The hollow shaft wanted here joins a robot joint's motor to its reducer at 2,400 rpm and 5.1 N m, with a 35 mm tube running through it. From its front end, a wave generator with a 50 mm pilot covers the first 2 mm, held by four M3 screws on a 44 mm circle that enter 5 mm. A 50 mm lip seal follows at 3 to 7 mm, then a 50 × 65 × 7 bearing at 8.5 to 15.5 mm. The rotor, 58 mm in bore, sits at 22.5 to 49.5 mm, and a 45 × 58 × 7 bearing at 53 to 60 mm. A brake disc with a bore of 44 mm and two flats 42 mm apart slides at 65 to 75 mm, and brakes with 6 N m. An encoder ring of 41 mm bore ends the shaft at 81.5 to 88.5 mm. One side of the seal is in grease. 2,000 a year are needed.

Everything slides on from one end or the other, so the shaft steps down both ways from a 61 mm collar that stops the rotor. It is turned from 42CrMo4. The seal's lip runs at π × 0.05 × 40 = 6.3 m/s, so its track is induction hardened and ground, together with the bearing seats.

The bore is 38 mm and clears the tube by 1.5 mm all round. That leaves a 6 mm wall at the front, which just takes M3 threads with 1.5 mm of steel on either side.

The rotor is glued on two lands of 5 mm. At 5.1 N m the bond sees about 0.1 MPa, so more length is not needed. Between the lands the wall is thinned to 4 mm, which saves 0.13 kg. Torsion there is 0.5 MPa.

Two milled flats drive the brake disc and let it slide. The encoder seat behind them is smaller, so the disc passes over it freely.

CAD program (build123d, mm):

```python
"""Shoulder input shaft. Its front end lies at z = 49.5, and z runs from there toward the encoder ring."""

import math
from dataclasses import dataclass
from functools import cache
from build123d import *

SKIRT_WALL = 11
SPIGOT_WALL = 6
FIT = 0.03
LEAD = 0.5  # lead-in chamfer
RUN_GAP = 0.5
CAP_LAP = 2.5
NOTCH_DEPTH = 13
EFFICIENCY = 0.75  # of the gears
FLOOR_T = 12.5
CAN_WALL = 5.5
CAN_PILOT = 2
BEARING_W = 7
REAR_T = 4
REAR_LIP = 2.4
SHIM_T = 0.6
END_PLAY = 0.03
K5 = 0.004  # a ground bearing seat, on the radius
BOND = 0.05  # glue gap, on the diameter
WINDING_RIM = 2
SHAFT_WALL = 6
TUBE_FLANGE = (9, 3)
ROTOR_LAND, RELIEF_WALL = 5, 4  # a long rotor is bonded on two lands, and the shaft is thinned between them
BRAKE_H = 18
ENCODER_HUB = 8
READ_GAP, READ_SET = 0.5, 0.4  # each ring is slid up to 0.4 either way to set its gap, and held by its set screw
READER_L = 10
READER_H = 8
TRACK_PITCH = 11
PLATE_T = 4
PLATE_HUB = 2
PLATE_LIP = (0.9, 1.2)
BOARD_T = 1.6
SPACER = (3.2, 7, 0.5)
WIDE_GROMMET = (7.5, 5.5)
BOARD_SCREW_ANGLE, SOCKET_BESIDE = 45, 12  # the brake's and both control sockets stand this far beside a board screw
WIDE_PHASE_PLUG = (39.6, 7.4, 9.9, 17)  # Micro-Fit 3.0, 2 x 12 ways
HEAVY_PLUG = (21.6, 7.4, 9.9, 17)  # Micro-Fit 3.0, 2 x 6 ways
WIRE_D = 1.6
PITCH = {3: 0.5, 4: 0.7, 5: 0.8, 6: 1, 10: 0.75, 25: 1.5}
SINK_RELIEF, DRILL_POINT = 0.45, 0.3  # a drill that sinks a cone goes this far past the cone's edge; its point, in diameters
DOWN = (Align.CENTER, Align.CENTER, Align.MAX)


@dataclass(eq=False)
class Module:
    """One size of joint. z runs along its axis from the housing's output face to the cap; the side port points along x."""

    name: str
    r: float  # barrel and port
    port_z: float
    port_x: float
    seam_z: float  # the slanted cap seam, on the axis
    top: float
    cap_edge: float
    cap_draft: float
    cap_screw_r: float
    cap_angles: tuple
    radial_n: int
    wall: float
    port_wall: float
    window_r: float  # 0: the port is open
    gear_size: int
    ratio: int
    gear_d: float
    gear_l: float
    race_w: float
    brim_t: float
    spline_d: float
    cam_w: float
    out_pcd: float
    spline_pcd: float
    gear_m: int
    screw_l: tuple  # output and ledge screws, spline screws, cam screws
    web_t: float
    flange_t: float
    flange_r: float
    ledge_t: float
    ledge_r: float
    ledge_n: int
    stator_d: float
    stator_bore: float
    stack: float
    winding: float
    winding_room: float  # from the winding to the can's rim
    rotor_bore: float
    front_bearing: tuple  # number, bore, outside, width
    rear_bearing: tuple
    tube_bearing: tuple
    input_seal_d: float
    inner_seal_d: float
    brake_d: float
    post_l: float  # standoffs of the encoder plate
    bridge_screw: str  # button heads where the bridge ends close under the cap's recesses
    lead_d: float
    lead_grommet: tuple
    motor_plug: tuple
    motor_socket_in: float  # from the board's edge
    port_plug: tuple
    tube_plug: tuple
    board_hole_d: float  # lets the board come off over the tube's plugs
    gear_torque: tuple  # the mean load and the repeated peak that the gear may carry
    motor_torque: float  # all day
    brake_torque: float
    speed: float
    amps: float  # rms, at the gear's repeated peak
    grams: tuple  # gear unit, motor, brake

    def __post_init__(self):
        self.skirt_r = self.r - SKIRT_WALL
        self.bore_r = self.skirt_r - SPIGOT_WALL
        self.cup_r = self.gear_size * 1.27  # the size is the pitch circle in tenths of an inch
        self.race_r = self.spline_d / 2 + 2
        self.gear_z = RUN_GAP + self.web_t
        self.race_z = self.gear_z + self.race_w
        self.can_z = self.gear_z + self.gear_l
        self.cam_z = self.can_z - 1 - self.cam_w
        self.ledge_z = self.can_z + self.flange_t
        self.floor_z = self.can_z + FLOOR_T
        self.split_z = self.floor_z - CAN_PILOT  # where the can stands on the front flange
        self.stack_z = self.floor_z + 1.5 + self.winding
        self.rear_z = self.stack_z + self.stack + self.winding + self.winding_room
        self.brake_z = self.rear_z + REAR_T
        self.shim_z = self.brake_z - REAR_LIP - END_PLAY - SHIM_T
        self.hub_z = self.brake_z + BRAKE_H + 0.5
        self.shaft_z = (self.can_z - 3, self.hub_z + ENCODER_HUB - 1)
        self.plate_z = self.brake_z + self.post_l
        self.track_z = self.plate_z - READER_H - READ_GAP
        self.board_z = self.plate_z + PLATE_T + SPACER[2]
        self.socket_z = self.board_z + BOARD_T
        self.can_r = self.stator_d / 2 + CAN_WALL
        self.can_bore_r = self.stator_d / 2 - WINDING_RIM + 0.5
        self.can_screw_l = 5 * math.ceil((self.brake_z - self.split_z + 5) / 5)
        self.pilot_r = self.can_r + 0.5
        self.post_r = self.can_r - CAN_WALL / 2
        self.board_r = self.can_r + 2
        self.way_r = (self.board_r + self.r - self.wall) / 2 - 0.5  # cables pass between cartridge and wall
        self.lead_r = (self.brake_d + self.stator_d) / 4
        self.shaft_r = self.front_bearing[1] / 2
        self.hollow_r = self.shaft_r - SHAFT_WALL
        self.brake_seat_r = self.rear_bearing[1] / 2 - 0.5
        self.flats = 2 * self.brake_seat_r - 2
        self.encoder_seat_r = self.brake_seat_r - 1.5
        self.tube_d = self.tube_bearing[1]
        self.tube_end = self.plate_z + PLATE_T - PLATE_LIP[1]
        self.output_track_r = self.tube_bearing[2] / 2 + PLATE_HUB + 0.5 + READER_L / 2
        self.motor_track_r = self.output_track_r + TRACK_PITCH
        self.brim_ring_r = self.gear_d / 2 - 2 * self.gear_m  # O-rings, both inside their circles of screws
        self.brim_r = self.brim_ring_r - 1.5
        self.spline_ring_r = math.ceil(self.cup_r) + 1.5
        self.tube_z = self.gear_z - 6  # where the cable tube's flange lies on the output flange
        self.mouth_z = self.tube_z - TUBE_FLANGE[1]
        self.notch_z = self.top - NOTCH_DEPTH
        self.rim_z = self.seam_z + CAP_LAP
        self.plate_hole_r = self.tube_bearing[2] / 2 - PLATE_LIP[0]
        self.side_angle = BOARD_SCREW_ANGLE - math.degrees(math.asin(SOCKET_BESIDE / self.post_r))
        self.rated = min(self.gear_torque[0], round(self.motor_torque * self.ratio * EFFICIENCY))


SHOULDER = Module(
    "Shoulder", r=84, port_z=89, port_x=99, seam_z=148, top=196, cap_edge=11, cap_draft=1, cap_screw_r=72, cap_angles=(45, 135, 225, 315), radial_n=16,
    wall=3.5, port_wall=4.5, window_r=42, gear_size=32, ratio=120, gear_d=142, gear_l=42, race_w=26, brim_t=3.5, spline_d=110, cam_w=13, out_pcd=132, spline_pcd=100, gear_m=5, screw_l=(16, 30, 16),
    web_t=10, flange_t=7, flange_r=75, ledge_t=7, ledge_r=70, ledge_n=12,
    stator_d=115, stator_bore=80, stack=25, winding=6.5, winding_room=4, rotor_bore=58, front_bearing=(6810, 50, 65, BEARING_W), rear_bearing=(6809, 45, 58, BEARING_W), tube_bearing=(6707, 35, 44, 5),
    input_seal_d=58, inner_seal_d=52, brake_d=96, post_l=40, bridge_screw="Cap", lead_d=WIRE_D, lead_grommet=WIDE_GROMMET, motor_plug=WIDE_PHASE_PLUG, motor_socket_in=11, port_plug=HEAVY_PLUG, tube_plug=HEAVY_PLUG, board_hole_d=24,
    gear_torque=(281, 459), motor_torque=4.3, brake_torque=6, speed=120, amps=25, grams=(2600, 1290, 520))


def outline(corners):
    """Corners (r, z), (r, z, chamfer) or (r, z, 0, radius) of a closed section, as points (r, z, middle of the arc that leads there)."""
    points = []
    for k, (r, z, *edge) in enumerate(corners):
        here = Vector(r, z)
        back, on = ((Vector(*corners[i % len(corners)][:2]) - here).normalized() for i in (k - 1, k + 1))
        if len(edge) == 2:
            half = math.radians(back.get_angle(on)) / 2
            reach, middle = edge[1] / math.tan(half), here + (back + on).normalized() * edge[1] * (1 / math.sin(half) - 1)
            points += [(here + back * reach, None), (here + on * reach, (middle.X, middle.Y))]
        else:
            points += [(here + way * edge[0], None) for way in (back, on)] if edge else [(here, None)]
    return [(p.X, p.Y, middle) for p, middle in points]


def section(corners):
    """The half section of a round piece, in the plane XZ."""
    points = outline(corners)
    with BuildSketch(Plane.XZ) as sketch:
        with BuildLine():
            for (*a, _), (*b, middle) in zip(points, points[1:] + points[:1]):
                ThreePointArc(tuple(a), middle, tuple(b)) if middle else Line(tuple(a), tuple(b))
        make_face()
    return sketch.sketch


def annulus(r0, r1, z0, z1, *edge):
    return [(r0, z0, *edge), (r1, z0, *edge), (r1, z1, *edge), (r0, z1, *edge)]


def polar(r, angle, z=0):
    return Rot(0, 0, angle) * Pos(r, 0, z)


def circle_of(r, n, z, start=0, under=False):
    """n places on a circle, looking up or, if under, down."""
    return [polar(r, start + 360 * k / n, z) * Rot(180 * under, 0, 0) for k in range(n)]


@dataclass
class Holes:
    """Holes that go down the z of each place. tap: depth of full thread; sink: diameter and depth of a counterbore; cone: diameter of a countersink, at the counterbore's floor if there is one."""

    name: str
    places: list
    d: float
    depth: float
    tap: float = 0
    ream: bool = False
    sink: tuple = None
    cone: float = 0
    through: bool = True

    def seats(self):
        return [at * Pos(0, 0, -self.sink[1]) if self.sink else at for at in self.places]


def blind_thread(name, places, m, tap):
    return Holes(name, places, m, tap + 3 * PITCH[m], tap=tap, through=False)


@cache
def sunk_cone(d, depth):
    """What a pointed drill and a countersink leave for a head that lies so deep."""
    r, meet = d / 2, SINK_RELIEF / (1 - 2 * DRILL_POINT)
    with BuildPart() as seat:
        revolve(section([(0, 0), (r, 0), (r, -depth - SINK_RELIEF), (r - meet, -depth - meet), (0, -depth - r)]), Axis.Z)
    return seat.part


def drill(*patterns):
    for holes in patterns:
        seat = holes.sink and holes.cone and sunk_cone(*holes.sink)
        with Locations(*holes.places):
            Cylinder((holes.d - PITCH[holes.d] if holes.tap else holes.d) / 2, holes.depth, align=DOWN, mode=Mode.SUBTRACT)
            if holes.tap:
                Cylinder(holes.d / 2, holes.tap, align=DOWN, mode=Mode.SUBTRACT)
            if seat:
                add(seat, mode=Mode.SUBTRACT)
            elif holes.sink:
                Cylinder(holes.sink[0] / 2, holes.sink[1], align=DOWN, mode=Mode.SUBTRACT)
            elif holes.cone:
                with Locations((0, 0, 0.5)):
                    Cone(0, holes.cone / 2 + 0.5, holes.cone / 2 + 0.5, align=DOWN, mode=Mode.SUBTRACT)


def shaft_corners(s):
    (start, end), front, rear = s.shaft_z, s.shaft_r + K5, s.rear_bearing[1] / 2 + K5
    rotor, collar, seat = s.rotor_bore / 2 - BOND / 2, s.rotor_bore / 2 + 1.5, s.encoder_seat_r - FIT / 2
    magnets, bearing, ring = s.stack_z + s.stack + 1, s.shim_z - BEARING_W, s.hub_z - READ_SET
    return [(s.hollow_r, start), (front, start, LEAD), (front, s.floor_z), (s.shaft_r + 2, s.floor_z), (s.shaft_r + 2, s.floor_z + 1), (collar, s.floor_z + 1), (collar, s.stack_z - 1),
            (rotor, s.stack_z - 1), (rotor, magnets, LEAD), (rear + 2, magnets), (rear + 2, bearing), (rear, bearing), (rear, s.shim_z + 0.5), (s.brake_seat_r, s.shim_z + 1.5),
            (s.brake_seat_r, ring), (seat, ring), (seat, end, 0.3), (s.hollow_r, end, 0.3)]


def cam_places(s, z):
    return circle_of(s.shaft_r - SHAFT_WALL / 2, 4, z, 45, under=True)


def shaft_holes(s):
    return [blind_thread("cam screws", cam_places(s, s.shaft_z[0]), 3, s.screw_l[2] - s.cam_w + 3.5)]


def shaft_reliefs(s):
    """Floor and top radius, start and end."""
    return [(s.hollow_r + RELIEF_WALL, s.rotor_bore / 2, s.stack_z - 1 + ROTOR_LAND, s.stack_z + s.stack + 1 - ROTOR_LAND)] * (s.stack > 2 * ROTOR_LAND)


@cache
def make_input_shaft(s):
    with BuildPart() as shaft:
        revolve(section(shaft_corners(s)), Axis.Z)
        for relief in shaft_reliefs(s):
            revolve(section(annulus(*relief)), Axis.Z, mode=Mode.SUBTRACT)
        with PolarLocations(s.flats / 2, 2):  # the brake disc slides on two flats
            with Locations((0, 0, s.brake_z + 1)):
                Box(5, s.brake_seat_r * 2, BRAKE_H, align=(Align.MIN, Align.CENTER, Align.MIN), mode=Mode.SUBTRACT)
        drill(*shaft_holes(s))
    return shaft.part


result = make_input_shaft(SHOULDER)
```
